- Purpose: carry the fixed pivot of a small rocking link in front of a cast-iron wall.
- The wall has a drilled hole, 8.0 mm and 14 mm deep. Its face is rough casting.
- The post's front face must stand 20.75 mm in front of the wall, set more closely than the casting allows.
- A shoulder screw with an M4 thread 6 mm long bolts against that face. The link's middle lies another 4.1 mm forward.
- A 52 mm disc turns beside the post, its axis parallel and 34.4 mm away.
- Load: allow 300 N across the post, alternating 3,000 times a minute. Oil mist.
- Make 60 a year.

The front face has to be exact while the wall behind it is not. The post therefore doesn't seat on the wall. Its shoulder stops 1 mm short, and the post is bonded in at the right depth. The spigot is 7.97 mm in the 8.0 mm hole, which leaves a thin film for the adhesive, and it reaches 12 mm into the wall.

The post is turned from C45 in one piece. Bending is worst where the spigot enters the wall: 300 N × 24.9 mm / 49.7 mm³ = 150 MPa. That is why it is steel. At the shoulder beside that place, a sharp corner would more than double the 144 MPa: too much for C45 under this alternating load. The corner therefore has a 0.5 mm radius, and the post is turned from quenched and tempered bar. The radius takes half of the 1 mm gap and leaves 0.5 mm for the unevenness of the wall. The peak is then about 1.8 × 144 = 260 MPa, against some 300 MPa that such steel bears without end. That margin is thin, so the fatigue life still needs a test.

The body is 10 mm in diameter. It gives the screw a full ring to bear on and clears the disc by 34.4 − 26 − 5 = 3.4 mm. The M4 thread is 8 mm deep for the 6 mm screw. A small chamfer leads the spigot into its hole.

The part in CadQuery (millimetres):

```python
"""Rocker post, of C45, quenched and tempered. Its axis runs along y at x = -20, z = 208, with the front face at y = 17.25 and the wall's face at y = 38."""

import cadquery as cq

PITCH = 0.7  # M4, coarse
RUN = 0.03  # the spigot is this much under its hole, for the adhesive
CORNER_R = 0.5  # between shoulder and spigot, against fatigue; it ends short of the wall
WEB_Y = (38, 56)
TAKE_UP_Y = 17.25
ROCKER_PIVOT = (-20, 208)

length = WEB_Y[0] - TAKE_UP_Y - 1  # 1 short of the rough wall: the front face is set to its depth as the post is bonded in
spigot_r = (8 - RUN) / 2

post = (
    cq.Workplane("XY", origin=(ROCKER_PIVOT[0], TAKE_UP_Y, ROCKER_PIVOT[1]))
    .moveTo(0, 0)
    .lineTo(5, 0)
    .lineTo(5, length)
    .lineTo(spigot_r + CORNER_R, length)
    .tangentArcPoint((-CORNER_R, CORNER_R))
    .lineTo(spigot_r, length + 12.5)
    .lineTo(3.5, length + 13)
    .lineTo(0, length + 13)
    .close()
    .revolve(360, (0, 0, 0), (0, 1, 0))
)

# A thread, and the room that the tap needs under it.
post = post.faces("<Y").workplane().hole(4, 8)
post = post.faces("<Y").workplane().hole(4 - PITCH, 8 + 2 * PITCH)

result = post
```
